We need the piece that a finger presses to switch a small drone on and off. Heights are from the top face of the circuit board, all on one vertical axis.

Under it stands a tactile switch: a round plunger 3.5 mm across, its top at 9.5 mm, rising from a body whose top is at 3.5 mm. It works at 1.6 N over 0.25 mm. Above is the roof, with a round hole of 8.2 mm. The hole's lower end is at 12.2 mm, in a ring 10.4 mm across, and the roof's outer face lies between 15 and 16 mm.

The board floats on soft mounts and can shift by about 0.25 mm sideways against the roof. The button must not rattle, jam or fall out, even when the drone is shaken upside down. It is put on before the roof. Make it for 100,000 drones a year.

A button guided by the roof would jam when the board shifts, so this one rides on the switch. Its stem has a 3.46 mm bore that takes in 3 mm of the 3.5 mm plunger and grips it over about 2.5 mm; the bore's lead-in and the plunger's chamfer take up the rest. In the roof it only floats: 7.6 mm in a hole of 8.2 leaves 0.3 mm all round.

A flange 9.4 mm across and 1 mm thick lies 0.4 mm under the ring. It can't pass the hole, and it stops the button long before the 2.5 mm of grip is lost. The stem ends 3 mm above the switch's body, far more than the 0.25 mm stroke.

The top is at 16 mm, just above the roof, with a 0.5 mm round edge for the finger. A narrower hole continues above the plunger's seat, so that the middle isn't a thick lump that sinks.

It is injection moulded in ABS, parted under the flange, with 0.6° of draft outside.

CAD program (build123d, mm):

```python
"""Power button. The board's top face, from which the brief's heights are counted, is at z = 38 here."""

import math
from build123d import *

WALL = 1.1  # round the stem's bore, and at the top
THIN = 1.0  # flange
DRAFT = 1.0
STEEP = 0.6
PLAY = 0.2  # between mouldings that move
LEAD_IN = 0.3  # chamfer on bores and spigots
BOARD = 1.0
FLIGHT_Z = 37
FLIGHT_TOP = FLIGHT_Z + BOARD
BUTTON_D = 7.6
BUTTON_TOP = 54
BUTTON_GUIDE = 50.2
BUTTON_FLANGE = 9.4
BUTTON_FOOT = BUTTON_GUIDE - 2 * PLAY - THIN  # its flange keeps it under the guide
BUTTON_GRIP = 3
BUTTON_PRESS = 0.04
TACT_SWITCH_H = 9.5  # height of the plunger's top over the board
TACT_SWITCH_BUTTON = 3.5  # plunger diameter


def lean(high, draft=DRAFT):
    return abs(high) * math.tan(math.radians(draft))


def bosses(spots, d, start, end, draft=DRAFT, mode=Mode.ADD, plane=Plane.XY):
    """Round bosses, d across at start and narrower by the draft at end."""
    high, way = abs(end - start), plane.z_dir * math.copysign(1, end - start)
    feet = [Plane(plane.from_local_coords((*spot, start)), x_dir=plane.x_dir, z_dir=way) for spot in spots]
    return add([Solid.make_cone(d / 2, d / 2 - lean(high, draft), high, foot) if draft else Solid.make_cylinder(d / 2, high, foot) for foot in feet], mode=mode)


def holes(spots, d, start, end, draft=0, plane=Plane.XY):
    return bosses(spots, d, start, end, draft, Mode.SUBTRACT, plane)


def bores(spots, d, mouth, end, draft=STEEP, plane=Plane.XY):
    """Holes with a lead-in."""
    holes(spots, d, mouth, end, draft, plane)
    holes(spots, d + 2 * LEAD_IN, mouth, mouth + math.copysign(1.2 * LEAD_IN, end - mouth), 45, plane)


seat, centre = FLIGHT_TOP + TACT_SWITCH_H, [(0, 0)]
with BuildPart() as button:
    bosses(centre, BUTTON_D, BUTTON_FOOT, BUTTON_TOP, STEEP)
    fillet(button.edges().sort_by(Axis.Z)[-1], 0.5)
    bosses(centre, BUTTON_FLANGE, BUTTON_FOOT, BUTTON_FOOT + THIN, STEEP)
    bosses(centre, TACT_SWITCH_BUTTON + 2 * WALL, BUTTON_FOOT, seat - BUTTON_GRIP, STEEP)
    holes(centre, TACT_SWITCH_BUTTON - 0.8, seat, BUTTON_TOP - WALL, STEEP)
    bores(centre, TACT_SWITCH_BUTTON - BUTTON_PRESS, seat - BUTTON_GRIP, seat, 0)

result = button.part
```
